We need the piece that holds a hub motor's fixed axle in its suspension arm. Datum is the axle's axis.

The axle is 16 mm in diameter, with a flat 6.5 mm below the axis. It lies in a seat that is open downward, in an aluminium arm 30 mm wide. The arm's lower face is 6 mm below the axis and runs 29 mm ahead of it and 33 behind. Four M6 threads, 16 deep, stand in that face: 34 mm apart lengthwise and 16 across, centred on the axle.

The motor's peak torque is 12 N m, either way, and the axle must not turn or work loose. The wheel's load, about 175 N, goes up into the arm; but the tyre's middle stands 28 mm outside the arm, so the axle's inner end is also tipped down onto this piece. The tyre runs 5.5 mm outside the arm, so overhang the arm by 3 mm at most. Indoor use; 60 a year.

The flat does the holding. It is about 9.3 mm wide, so 12 N m needs 12,000/4.65 = 2.6 kN pressing on it. A plain plate across the four threads gives that: 52 × 30 mm, as wide as the arm, with 6.6 mm holes.

The arm's face stands 0.5 mm above the flat, so the plate bears on the axle and never bottoms on the arm. That makes it a beam between screws 34 mm apart. In 10 mm steel the 2.6 kN gives 1,300 × 17/500 = 44 MPa. In 5 mm it would be 177, with little left for tightening. At 10 mm the screws can be set to about 3 kN each; much more would bend the plate, so the torque, 0.2 × 6 × 3 = 3.6 N m, belongs on the assembly sheet. That is about a third of what M6 screws usually get, and the motor pulls both ways, so they go in with medium threadlocker. The wheel outside the arm adds about 175 × 28/30 = 160 N on the plate; even several times that, over a bump, is little beside the 12 kN of the four screws.

S235 is laser-cut, its holes drilled, then tumbled and zinc-plated. Corners are rounded by 3 mm.

CAD program (CadQuery, mm):

```python
"""Axle clamp. x runs along the arm and y across it; z = 0 is the face that bears on the axle's flat, 6.5 below the axle's axis, and z points down."""

import cadquery as cq

CLEAR = {2.5: 2.9, 3: 3.4, 4: 4.5, 5: 5.5, 6: 6.6, 8: 9}
CLAMP = (52, 30, 10)
CLAMP_HOLES = (34, 16)

result = (
    cq.Workplane("XY")
    .box(*CLAMP, centered=(True, True, False))
    .edges("|Z")
    .fillet(3)
    .faces(">Z")
    .workplane(origin=(0, 0, 0))
    .rarray(*CLAMP_HOLES, 2, 2)
    .hole(CLEAR[6])
)
```
